An arm link in a vacuum robot carries the next link on one bearing. This ring holds that bearing and limits the swing. Datum: the lower link's top face, z = 0.

- Link: bore 104 mm; six M5 screws from below on 118 mm, first at 0°.
- Crossed roller bearing: outside 100, from z = 8 to 21. Clamp above it: 124 mm across, eight M4 on 112 mm, first at 22.5°.
- The upper link's skirt turns round the ring: bore 156, outside 170, lower edge at z = 7. Bearing particles must find no straight way out.
- An 8 mm pin hangs from the upper link at radius 70, down to z = 6. It may swing 152° each way from 180°, then must meet rubber.
- Rubber available: cord 15 × 12 mm, in 27 mm lengths.
- Loads: tilt 22 N m; stop 85 N m.
- 200 a year.

Bearing seat and pilot have to be concentric, so both are turned from aluminium tube. The 103.9 mm pilot drops 3 mm into the link. The seat leaves the 13 mm bearing 0.15 mm proud for its clamp.

For the particles, the ring rises inside the skirt at 154 mm diameter, with a 1 mm gap. Its foot, 167 mm across and 6 mm high, ends 1 mm under the skirt's edge. Anything leaving the bearing must turn a corner.

An arc slot, 9 mm wide and 16 mm deep, lets the 8 mm pin pass and clears its tip by about 1 mm. At each end is a pocket 14 mm wide and 26 mm long, slightly smaller than the rubber, which is pressed in. The pocket reaches inward to radius 60.5, so the clamp's rim at 62 keeps the rubber from climbing out.

The stop force is 85 N m / 0.07 m = 1.2 kN, taken by the pocket's end. Slot and pockets are milled, then the ring is nickel plated.

The model, in FreeCAD:

```python
"""Elbow ring."""

import math
import FreeCAD as App
import Part
from FreeCAD import Vector

ELBOW_SWING = 150
PILOT_FIT = 0.1
LEAD_IN = 0.5
MAIN_NIP = 0.15  # the bearing's outer ring stands so far proud of its seat, whose depth is held close: the rim of its clamp springs down onto the seat's face
PITCH = {3: 0.5, 4: 0.7, 5: 0.8, 6: 1, 8: 1.25}
TAP_DRILL = {3: 2.5, 4: 3.3, 5: 4.2, 6: 5}
DRILL_POINT = 140


def polar(r, angle, z=0):
    return Vector(r * math.cos(math.radians(angle)), r * math.sin(math.radians(angle)), z)


def bolt_circle(d, count, start=0, z=0):
    return [polar(d / 2, start + 360 * k / count, z) for k in range(count)]


HEAD_BORE = 92
MAIN_BEARING = (70, 100, 13)  # crossed roller bearing of both drives and the elbow
STOP_OVERRUN = 2  # the stops of shoulder and elbow are met so many degrees past the range
PILOT = 3
ELBOW_RING_D, ELBOW_RING_T = 167, 6
ELBOW_PILOT_D, ELBOW_SEAT_D, ELBOW_BEARING_Z, ELBOW_RING_SCREWS = 104, 154, 8, bolt_circle(118, 6)
STOP_R = 70
STOP_PIN = (8, 30)
STOP_SLOT = (9, 16)
STOP_POCKET = (14, 26, 4)


def chamfered(profile):
    """The corners (r, z) of a turned section; a third number chamfers that corner."""
    points = []
    for before, corner, after in zip(profile[-1:] + profile[:-1], profile, profile[1:] + profile[:1]):
        if len(corner) == 2:
            points.append(corner)
            continue
        for other in (before, after):
            share = corner[2] / math.dist(corner[:2], other[:2])
            points.append(tuple(c + (o - c) * share for c, o in zip(corner[:2], other[:2])))
    return points


def turned(profile):
    points = [Vector(r, 0, z) for r, z in chamfered(profile)]
    section = Part.Face(Part.makePolygon(points + points[:1]))
    return section.revolve(Vector(0, 0, 0), Vector(0, 0, 1), 360)


def stepped_hole(*corners):
    """A hole down -z from the origin, given by the corners (diameter, depth) of its wall."""
    return turned([(0, -corners[0][1])] + [(d / 2, -depth) for d, depth in corners])


def drill_point(d):
    return d / 2 / math.tan(math.radians(DRILL_POINT / 2))


def tapped_hole(size, depth):
    core, drilled = TAP_DRILL[size], depth + 1.6 * PITCH[size]
    return stepped_hole((size, 0), (size, depth), (core, depth), (core, drilled), (0, drilled + drill_point(core)))


ELBOW_RING_H = ELBOW_BEARING_Z + MAIN_BEARING[2] - MAIN_NIP
CLAMP_SCREWS = bolt_circle(112, 8, 22.5, ELBOW_RING_H)
ELBOW_RING = [(HEAD_BORE / 2, -PILOT, LEAD_IN), ((ELBOW_PILOT_D - PILOT_FIT) / 2, -PILOT, LEAD_IN), ((ELBOW_PILOT_D - PILOT_FIT) / 2, 0), (ELBOW_RING_D / 2, 0, LEAD_IN), (ELBOW_RING_D / 2, ELBOW_RING_T, LEAD_IN),
              (ELBOW_SEAT_D / 2, ELBOW_RING_T), (ELBOW_SEAT_D / 2, ELBOW_RING_H, LEAD_IN), (MAIN_BEARING[1] / 2, ELBOW_RING_H, LEAD_IN), (MAIN_BEARING[1] / 2, ELBOW_BEARING_Z), (HEAD_BORE / 2, ELBOW_BEARING_Z)]
CORD_R = STOP_R + (STOP_SLOT[0] - STOP_POCKET[0]) / 2  # slot and pockets share their outer wall
POCKET_ANGLE = math.degrees(STOP_POCKET[1] / CORD_R)
SLOT_END = 180 - ELBOW_SWING - STOP_OVERRUN - math.degrees(STOP_PIN[0] / 2 / STOP_R) - POCKET_ANGLE / 2


def rounded_corner(r, angle, outward, turn):
    """Start on the wall of radius r, middle and end on the radial wall of a pocket's corner."""
    corner = STOP_POCKET[2]
    r_centre = r + outward * corner
    centre_angle = angle + turn * math.degrees(math.asin(corner / r_centre))
    centre = polar(r_centre, centre_angle)
    start = polar(r, centre_angle)
    end = polar(math.sqrt(r_centre ** 2 - corner ** 2), angle)
    middle = centre + (start + end - centre * 2).normalize() * corner
    return start, middle, end


def stop_slot():
    """The slot about the -x side, with a pocket at each end."""
    outer = STOP_R + STOP_SLOT[0] / 2
    slot_inner = STOP_R - STOP_SLOT[0] / 2
    pocket_inner = CORD_R - STOP_POCKET[0] / 2
    curves, outer_ends, inner_ends = [], [], []
    for side in (1, -1):
        near = side * (SLOT_END - POCKET_ANGLE / 2)
        far = side * (SLOT_END + POCKET_ANGLE / 2)
        near_outer = rounded_corner(outer, near, -1, side)
        near_inner = rounded_corner(pocket_inner, near, 1, side)
        far_inner = rounded_corner(pocket_inner, far, 1, -side)
        slot_corner = polar(slot_inner, far)
        curves += [
            Part.Arc(*near_outer),
            Part.LineSegment(near_outer[2], near_inner[2]),
            Part.Arc(*near_inner),
            Part.Arc(near_inner[0], polar(pocket_inner, side * SLOT_END), far_inner[0]),
            Part.Arc(*far_inner),
            Part.LineSegment(far_inner[2], slot_corner),
        ]
        outer_ends.append(near_outer[0])
        inner_ends.append(slot_corner)
    curves.append(Part.Arc(outer_ends[0], Vector(-outer, 0, 0), outer_ends[1]))
    curves.append(Part.Arc(inner_ends[0], Vector(-slot_inner, 0, 0), inner_ends[1]))
    edges = Part.sortEdges([curve.toShape() for curve in curves])[0]
    return Part.Face(Part.Wire(edges))


ring = turned(ELBOW_RING)
ring = ring.cut(stop_slot().translated(Vector(0, 0, ELBOW_RING_H)).extrude(Vector(0, 0, -STOP_SLOT[1])))

clamp_hole = tapped_hole(4, 8.5)
ring_hole = tapped_hole(5, 11.5).rotated(Vector(0, 0, 0), Vector(1, 0, 0), 180)
holes = [clamp_hole.translated(place) for place in CLAMP_SCREWS]
holes += [ring_hole.translated(place) for place in ELBOW_RING_SCREWS]
ring = ring.cut(holes)

result = ring
Part.show(result)
```
